The cylinder that tilts a melting furnace stands on a narrow pedestal behind the base's rear beam, which is two box beams stacked with a level seam between them, their corners rounded to 9 mm. At its greatest lean of 10° the cylinder can push the pedestal forward with 123 kN x sin 10° = 21 kN, and four pieces, one above and one below the seam on each side, shall lead this push toward the side beams, whose outer faces, carried on to the rear beam's back, meet it 215 mm from the pedestal's flank. Measured from the corner between flank and beam, the flank runs back 300 mm, and an M16 bolt that clamps the upper piece to the lower one passes 85 mm back and 50 mm out; 80 are needed a year.

The plate has to spread a push from a narrow pedestal along a thin-walled beam. A triangle does this: 300 mm of it lies along the flank and 215 mm along the beam, so it ends in line with the side beam's outer face.

It is laser-cut from 10 mm S235, which welds readily to both neighbours. The thickness follows from the beam's 9 mm corner: a plate of 8 mm lying on the seam would face only the rounding, while this one just reaches the flat. Strength asks for less. A quarter of 21 kN on 215 x 10 mm is 2.5 MPa.

The rear tip is cut off 6 mm wide, so there is no knife edge to burn away in welding. The 17.5 mm hole gives the M16 bolt 1.5 mm of play for lining up the two tiers. The outline has no handed features, so turning the plate over makes it fit the other side.

The model, in build123d:

```python
"""Seam gusset."""

from build123d import *

APEX_HALF = 275
PEDESTAL_L = 300
PEDESTAL_W = 120
GUSSET_T, GUSSET_BOLT = 10, (-85, 50)


def holes(places, d):
    with Locations(*places):
        Circle(d / 2, mode=Mode.SUBTRACT)


hole = 17.5

with BuildPart() as part:
    with BuildSketch():
        Polygon((0, 0), (0, APEX_HALF - PEDESTAL_W / 2), (-PEDESTAL_L, 6), (-PEDESTAL_L, 0), align=None)
        holes([GUSSET_BOLT], hole)
    extrude(amount=GUSSET_T / 2, both=True)

result = part.part
```
